We need the vessel of a handheld garden sprayer, 500,000 a year at a low price. It holds 2 L of water, feed or cleaner under up to 3 bar of air, and shows its level in half litres. It stands by itself outdoors.

Heights are from the floor, on the vertical axis:
- The screw-on head has a female thread for a 56 mm male one: 4 mm pitch, 10° flanks, 1.7 mm deep, 0.7 mm play. It engages from 220 mm up.
- The head's gasket, 54 mm outside and 47 mm inside, needs a lip at 232.5 mm.
- The head's skirt ends at 198 mm, 72 mm wide inside.
- A pump 27 mm across hangs on the axis down to 112 mm.
- A strainer 8.6 mm across, 19 mm off the axis, ends at 12.5 mm.

Keep the width within 155 mm. If the head is loosened under pressure, air must escape while the thread holds.

Pressure sets the shape. HDPE, extrusion blow moulded, is cheap and translucent enough to show the level. At 138 mm across with a 2.4 mm wall, the side carries 0.3 × 69/2.4 = 8.6 MPa, under 40% of yield.

A flat base of that wall would fail: plate theory gives some 190 MPa. So the base is an R72 dome, 4 mm off the floor at its centre. It stands on three round feet, blended in at R60, with flat soles 52 mm from the axis. 

The neck's lip is 52.6 mm outside and 47.8 mm inside, so it lands on the gasket and lets pump and strainer through. Two turns of thread carry about 650 N. Two 6 mm gaps across them let air out while the rest still holds; they lie along the mould's pull.

Shallow grooves on two sides mark each half litre. The shoulder is one large curve, which suits both blowing and pressure.

The model, in FreeCAD:

```python
"""Bottle."""

import FreeCAD as App
import Part
from FreeCAD import Vector
from math import asin, atan2, cos, pi, radians, sin, tan


class Thread:
    def __init__(self, major, pitch, flank, depth, turns):
        self.major, self.pitch, self.flank, self.depth, self.turns = major, pitch, flank, depth, turns


BOTTLE_R, BOTTLE_WALL = 69, 2.4
BASE_Z, BASE_R, HEEL_R = 4, 72, 50  # a deep dome between tall feet bears the pressure; a low heel needs a thick base, and the machine blows an even wall
SHOULDER_Z, SHOULDER_R, NECK_Z = 168, 63, 205
FEET, FOOT_AT, FOOT_R, FOOT_Z, FOOT_LEAN, FOOT_L, FOOT_BLEND = 3, 52, 16, 14.5, 33, 45, 60  # a foot is a leaning cone with a round end, flattened for a sole
TICK_Z, TICK_ARC = (56.5, 92.5, 128.5, 166), 30
SKIRT_Z = 198
NECK_THREAD = Thread(56, 4, 10, 1.7, 2)
NECK_VENT_W = 6  # two gaps in the neck's thread let the air out while the head is still held
DECK_Z = 37
NECK_THREAD_Z = 22
GASKET_GAP = 2.5

ORIGIN, X, Y, Z = Vector(0, 0, 0), Vector(1, 0, 0), Vector(0, 1, 0), Vector(0, 0, 1)


def root_r(thread):
    """Radius at the root of the male thread."""
    return thread.major / 2 - thread.depth


def ridge_width(thread, r):
    """Width of the male ridge at radius r."""
    return thread.pitch * 0.45 + (thread.major - thread.depth - 2 * r) * tan(radians(thread.flank))


def ridge(thread):
    """The turns of a male thread about Z, the first one half a pitch above z = 0."""
    root, z = root_r(thread), thread.pitch / 2
    radii = (root - 0.2, thread.major / 2)
    corners = [Vector(r, 0, z + side * ridge_width(thread, r) / 2) for side in (-1, 1) for r in radii[::side]]
    helix = Part.makeHelix(thread.pitch, thread.pitch, root).translated(Z * z)
    turn = helix.makePipeShell([Part.makePolygon(corners + corners[:1])], True, True)
    return [turn.translated(Z * (k * thread.pitch)) for k in range(thread.turns)]


def arc(y, z, r, start, end):
    """An arc about (y, z) in the YZ plane, between two angles in radians."""
    return Part.Arc(*[Vector(0, y + r * cos(a), z + r * sin(a)) for a in (start, (start + end) / 2, end)])


def revolved(outline):
    """The solid that a closed outline in the YZ plane sweeps about Z."""
    wire = Part.Wire([curve.toShape() for curve in outline])
    return Part.Face(wire).revolve(ORIGIN, Z, 360)


def bottle_form(inset):
    """The bottle's outside, or with inset its inside; the blow pin sizes the neck's bore."""
    r, neck, lip = BOTTLE_R - inset, root_r(NECK_THREAD) - inset, SKIRT_Z + DECK_Z - GASKET_GAP
    base_r, heel_r, foot_r = BASE_R - inset, HEEL_R - inset, FOOT_R - inset
    lean = radians(FOOT_LEAN)

    foot_end = arc(0, 0, foot_r, -pi / 2, -lean)
    foot_rim = Vector(0, (foot_r + FOOT_L * sin(lean)) / cos(lean), FOOT_L)
    foot_top = Vector(0, 0, FOOT_L)
    foot = revolved([
        foot_end,
        Part.LineSegment(foot_end.EndPoint, foot_rim),
        Part.LineSegment(foot_rim, foot_top),
        Part.LineSegment(foot_top, foot_end.StartPoint),
    ])
    foot = foot.rotated(ORIGIN, Y, -FOOT_LEAN).translated(Vector(FOOT_AT, 0, FOOT_Z))
    below = Part.makeBox(4 * BOTTLE_R, 4 * BOTTLE_R, BOTTLE_R, Vector(-2 * BOTTLE_R, -2 * BOTTLE_R, inset - BOTTLE_R))
    foot = foot.cut(below).Solids[0]
    feet = [foot.rotated(ORIGIN, Z, -90 + k * 360 / FEET) for k in range(FEET)]

    # the heel's arc touches both the dome and the wall
    dome_angle = asin((r - heel_r) / (base_r - heel_r))
    heel_z = BASE_Z + BASE_R - (base_r - heel_r) * cos(dome_angle)

    # the shoulder and the collar round the two ends of the slope to the neck
    shoulder_r, collar_r = SHOULDER_R - inset, 6 + inset
    slope = atan2(r - neck, NECK_Z - SHOULDER_Z)
    shoulder_z = SHOULDER_Z - 0.45 * inset - shoulder_r * tan(slope / 2)
    collar_x, collar_z = neck + collar_r, NECK_Z - 0.45 * inset + collar_r * tan(slope / 2)

    dome = arc(0, BASE_Z + BASE_R, base_r, -pi / 2, dome_angle - pi / 2)
    heel = arc(r - heel_r, heel_z, heel_r, dome_angle - pi / 2, 0)
    shoulder = arc(r - shoulder_r, shoulder_z, shoulder_r, 0, slope)
    collar = arc(collar_x, collar_z, collar_r, pi + slope, pi)
    lip_edge, lip_centre = Vector(0, neck, lip), Vector(0, 0, lip)
    body = revolved([
        dome,
        heel,
        Part.LineSegment(heel.EndPoint, shoulder.StartPoint),
        shoulder,
        Part.LineSegment(shoulder.EndPoint, collar.StartPoint),
        collar,
        Part.LineSegment(collar.EndPoint, lip_edge),
        Part.LineSegment(lip_edge, lip_centre),
        Part.LineSegment(lip_centre, dome.StartPoint),
    ])

    form = body.fuse(feet)
    # where the feet meet the body
    seams = [e for e in form.Edges if not e.Degenerated and isinstance(e.Curve, Part.BSplineCurve)]
    return form.makeFillet(FOOT_BLEND + inset, seams)


def bottle_outside():
    form = bottle_form(0)
    skin = [
        max(v.X for v in Part.makeLine(Z * z, Z * z + X * (2 * BOTTLE_R)).common(form).Vertexes)
        for z in TICK_Z
    ]
    ticks = Part.makeCompound([
        Part.makeTorus(x + 0.9, 1.2, Z * z, Z, 0, 360, TICK_ARC)
        for x, z in zip(skin, TICK_Z)
    ])
    bottle = form
    for side in (0, 180):  # level scales
        bottle = bottle.cut(ticks.rotated(ORIGIN, Z, side - TICK_ARC / 2))

    # the gaps lie along the mould's pull
    vent = Part.makeBox(2 * BOTTLE_R, NECK_VENT_W, NECK_THREAD_Z, Vector(-BOTTLE_R, -NECK_VENT_W / 2, 0))
    for turn in ridge(NECK_THREAD):
        bottle = bottle.fuse(turn.cut(vent).translated(Z * (SKIRT_Z + NECK_THREAD_Z)))
    return bottle


result = bottle_outside().cut(bottle_form(BOTTLE_WALL))
Part.show(result)
```
